This part carries the guide and drive of one work table in a desktop robot. It bridges two supports, 380 mm apart, which take M6 screws 64 mm to each side of the rail and 5 mm dowels 22 mm to its right. Measured back from the front support, the 20 mm rail has M5 screws every 60 mm from 29 to 449 mm, and end stops take M4 screws 40 mm to each side at 4 and 474 mm. The belt runs 42 mm left of the rail, from an M6 idler axle at 38 mm to a motor shaft at 434 mm. The motor hangs below, with a 38.1 mm pilot, M5 threads on a 47.14 mm square and 24 mm of shaft, and must slide 8 mm forward and 2 mm back. At mid-span 200 N press down; 0.2 mm of sag is harmless. Panels leave 488 mm of length. We need 400 a year.

The bed has to hold rail, motor and idler in line, so all three sit on one milled plate of 6061, 144 x 487 x 12 mm. Over the 380 mm span, 200 N bend it 200 x 380³ / (48 x 69,000 x 20,736) = 0.16 mm, before the steel rail helps.

The rail lies in a seat 1 mm deep and 20.05 mm wide, which keeps it straight without a fixture. From below, a pocket thins the plate to 8 mm over the motor. The 24 mm shaft then stands 16 mm above the top face, where the pulley needs it. Five slots, each with 10 mm of travel, let the pilot and the four screws slide to tension the belt.

One dowel hole is round and the other a slot toward it, so the distance between the supports may vary a little. The M6 heads are sunk from above and the end stops' M4 heads from below. Anodising protects the plate.

The part in FreeCAD (millimetres):

```python
"""Y bed. The origin is the middle of the top face, on the rail's centre line and 236 mm behind the front support; y runs back and z up.

CROSS_YS, Y_MID, BED_Y and STOP_YS are places in the robot, where the front support stands at y = 66.
"""

import FreeCAD as App
import Part
from FreeCAD import Vector

CROSS_YS = (66, 446)
WEB = 8
BELT_PITCH = 3
PULLEY_TEETH = 20
LEAD = BELT_PITCH * PULLEY_TEETH
Y_BELT = 852
MOTOR_W = 56.4
MOTOR_BOLTS = 47.14
MOTOR_PILOT = 38.1
SLACKEN, TAKE_UP = 8, 2         # the motor slides in until the belt passes over the wheels' flanges, and out to tension it
MOTOR_SLOT, SLOT_SHIFT = SLACKEN + TAKE_UP, (SLACKEN - TAKE_UP) / 2
SEAT = 1                        # depth of the rails' seats
RAIL_PITCH = 60
RAIL20 = dict(w=20, h=17.5, screw=5, sink=8.5, block_w=44, block_l=77.5, top=30, under=4.6, holes=(36, 32), thread=5, nipple=(7, 12, 24))
Y_MID = 305
BED_W, BED_L, BED_T, BED_Y = 144, 487, 12, 302
BED_BOLT_X = 64
Y_BELT_X = -42
STRIP_L = 482
STOP_T = 12
STOP_YS = (Y_MID - (STRIP_L - STOP_T) / 2, Y_MID + (STRIP_L - STOP_T) / 2)
STOP_BOLT_X = 40
BED_DOWEL_X = 22
CLEAR = {3: 3.4, 4: 4.5, 5: 5.5, 6: 6.6}
COUNTERBORE = {3: 6.5, 4: 8, 5: 9.5, 6: 11}
LEAD_IN = 0.4
DOWEL_IN = 8
DOWEL_PLAY, DOWEL_SLIP = 1, 0.02      # of two dowels, the second stands in a slot: its play along and across
UP = Vector(0, 0, 1)
DOWN = Vector(0, 0, -1)
SIDES = (-1, 1)


def bore(part, points, way, d, depth):
    """Flat-bottomed holes into a face that looks along way."""
    return part.cut([Part.makeCylinder(d / 2, depth, p, way * -1) for p in points])


def ream(part, points, way, d, depth):
    """Close-fitting holes with a lead-in."""
    part = bore(part, points, way, d, depth)
    return part.cut([Part.makeCone(d / 2 + LEAD_IN, d / 2, LEAD_IN, p, way * -1) for p in points])


def slot_wire(centre, length, width):
    """Outline of a slot along y, with length between the centres of its ends."""
    h, r = length / 2, width / 2
    a = centre + Vector(-r, -h, 0)
    b = centre + Vector(r, -h, 0)
    c = centre + Vector(r, h, 0)
    d = centre + Vector(-r, h, 0)
    return Part.Wire([
        Part.Arc(a, centre + Vector(0, -h - r, 0), b).toShape(),
        Part.LineSegment(b, c).toShape(),
        Part.Arc(c, centre + Vector(0, h + r, 0), d).toShape(),
        Part.LineSegment(d, a).toShape(),
    ])


def dowel_slot(part, point, way, d, depth=DOWEL_IN + 2):
    """Holds a dowel close across, and leaves it play along y, toward the other dowel. It has a lead-in."""
    slot = Part.Face(slot_wire(point, DOWEL_PLAY, d + DOWEL_SLIP)).extrude(way * -depth)
    mouth = Part.makeLoft([
        slot_wire(point, DOWEL_PLAY, d + DOWEL_SLIP + 2 * LEAD_IN),
        slot_wire(point + way * -LEAD_IN, DOWEL_PLAY, d + DOWEL_SLIP),
    ], True, True)
    return part.cut(slot).cut(mouth)


def dowel_pair(part, points, way, d, depth):
    """A reamed hole places the piece on its first dowel, and a slot squares it on the second."""
    first, second = points
    part = ream(part, [first], way, d, depth)
    return dowel_slot(part, second, way, d, min(depth, DOWEL_IN + 2))


def counterbore(part, points, way, m, depth, sink=None):
    part = bore(part, points, way, CLEAR[m], depth)
    return bore(part, points, way, COUNTERBORE[m], sink or m + 0.4)


def square(side):
    return [(u * side / 2, v * side / 2) for u in SIDES for v in SIDES]


def rail_holes(count, middle=0):
    return [middle + (k - (count - 1) / 2) * RAIL_PITCH for k in range(count)]


def span(belt):
    """Half the distance between a belt's two wheels."""
    return (belt - LEAD) / 4


def motor_seat(part, x, belt, depth):
    """Slots in which the motor slides to tension its belt, and the thread for the idler's axle."""
    motor = Vector(x, span(belt) - SLOT_SHIFT, 0)
    wires = [slot_wire(motor, MOTOR_SLOT, MOTOR_PILOT + 0.2)]
    wires += [slot_wire(motor + Vector(u, v, 0), MOTOR_SLOT, CLEAR[5]) for u, v in square(MOTOR_BOLTS)]
    part = part.cut([Part.Face(w).extrude(DOWN * depth) for w in wires])
    return bore(part, [Vector(x, -span(belt), 0)], UP, 6, depth)


bed = Part.makeBox(BED_W, BED_L, BED_T, Vector(-BED_W / 2, -BED_L / 2, -BED_T))

seat_w = RAIL20["w"] + 0.05
bed = bed.cut(Part.makeBox(seat_w, BED_L, SEAT, Vector(-seat_w / 2, -BED_L / 2, -SEAT)))

pocket_w, pocket_l = MOTOR_W + 23, MOTOR_W + MOTOR_SLOT + 3
pocket = Part.makeBox(pocket_w, pocket_l, BED_T - WEB, Vector(
    Y_BELT_X - 10 - pocket_w / 2, span(Y_BELT) - SLOT_SHIFT - pocket_l / 2, -BED_T))
pocket = pocket.makeFillet(6, [e for e in pocket.Edges if e.BoundBox.ZLength > 1])
bed = bed.cut(pocket)

bed = motor_seat(bed, Y_BELT_X, Y_BELT, BED_T)
bed = bore(bed, [Vector(0, y, 0) for y in rail_holes(8, Y_MID - BED_Y)], UP, 5, BED_T)
bed = counterbore(bed, [Vector(s * BED_BOLT_X, y - BED_Y, 0) for s in SIDES for y in CROSS_YS], UP, 6, BED_T)
bed = dowel_pair(bed, [Vector(BED_DOWEL_X, y - BED_Y, -BED_T) for y in CROSS_YS], DOWN, 5, BED_T)
bed = counterbore(bed, [Vector(s * STOP_BOLT_X, y - BED_Y, -BED_T) for s in SIDES for y in STOP_YS], DOWN, 4, BED_T)

result = bed.removeSplitter()
Part.show(result)
```
